A strut leaves the front of an upright at 30°, going up and forward, and an air cylinder pulls down on its tip. At a stall the pull square to the strut is about 415 N, 300 mm from its root, and it tries to open the crotch between the two. Tie that crotch together. We build 40 such joints a year.

Take the bottom of the crotch as datum. The upright's front face runs up from there for 46 mm and then meets a crossbar's front face, which leans back 8° from the upright's line and is flat for about 21 mm. All three are 25 mm square steel tubes, strut and upright with 1.2 mm walls. A weld bead fills the bottom of the crotch. Nothing may stand out past the tubes' sides. The steelwork is coated after welding.

The prising moment is 415 N × 0.3 m = 125 N·m. A rib in the middle of the crotch would push and pull on thin 1.2 mm faces. A plate flush with each flank passes the force straight into the side walls instead, and can be welded from outside.

The plate is 3 mm S355, laser cut. It runs 55 mm up the strut, follows the upright to the crossbar and climbs 21 mm up that, so all three tubes are tied. Both tips narrow to 2 mm to let the stiffness fade.

The free edge is cut back to a throat about 34 mm from the crotch, which saves weight, and its inside corner has a 6 mm radius because a sharp one would start a crack. The bottom corner is snipped off 10 mm up each side. That clears the weld bead and leaves a drain.

CAD program (FreeCAD, mm):

```python
"""Strut gusset. One on each flank ties the strut's side wall to the upright's and to the crossbar, so that the cylinder can't prise their crotch open."""

import math
import FreeCAD as App
import Part
from FreeCAD import Vector

TUBE = 25
PLATE = 3
UPRIGHT_RAKE = 8
STRUT_AT, STRUT_ANGLE = 70, 30  # down the upright and away from it
STRUT_GUSSET_REACH, STRUT_GUSSET_RISE, STRUT_GUSSET_TOE = 55, 21, 2  # along the strut, up the crossbar's front, and how far it stands out at both ends
STRUT_GUSSET_THROAT, STRUT_GUSSET_R, STRUT_GUSSET_SNIP = 26, 6, 10  # from the crotch to the corner of its free edges, their blend, and the snip that clears the bead and drains


def sin(angle):
    return math.sin(math.radians(angle))


def point(place, x, y):
    return place.multVec(Vector(x, y, 0))


CROTCH_AT = STRUT_AT - TUBE / 2 / sin(STRUT_ANGLE)

knee = CROTCH_AT + TUBE / 2 * math.tan(math.radians(UPRIGHT_RAKE / 2))
strut = App.Placement(Vector(), App.Rotation(Vector(0, 0, 1), -STRUT_ANGLE))
middle = App.Placement(Vector(), App.Rotation(Vector(0, 0, 1), -STRUT_ANGLE / 2))
crossbar = App.Placement(Vector(0, knee, 0), App.Rotation(Vector(0, 0, 1), UPRIGHT_RAKE))
on_strut = [point(strut, 0, STRUT_GUSSET_SNIP), *(point(strut, out, STRUT_GUSSET_REACH) for out in (0, -STRUT_GUSSET_TOE))]
on_crossbar = [point(crossbar, out, STRUT_GUSSET_RISE) for out in (STRUT_GUSSET_TOE, 0)]
throat = point(middle, 0, STRUT_GUSSET_THROAT)

outline = Part.makePolygon([*on_strut, throat, *on_crossbar, Vector(0, knee, 0), Vector(0, STRUT_GUSSET_SNIP, 0), on_strut[0]])
gusset = Part.Face(outline).extrude(Vector(0, 0, PLATE))
throat_edges = [e for e in gusset.Edges if e.CenterOfMass.distanceToPoint(throat + Vector(0, 0, PLATE / 2)) < 0.01]
gusset = gusset.makeFillet(STRUT_GUSSET_R, throat_edges)

result = gusset
Part.show(result)
```
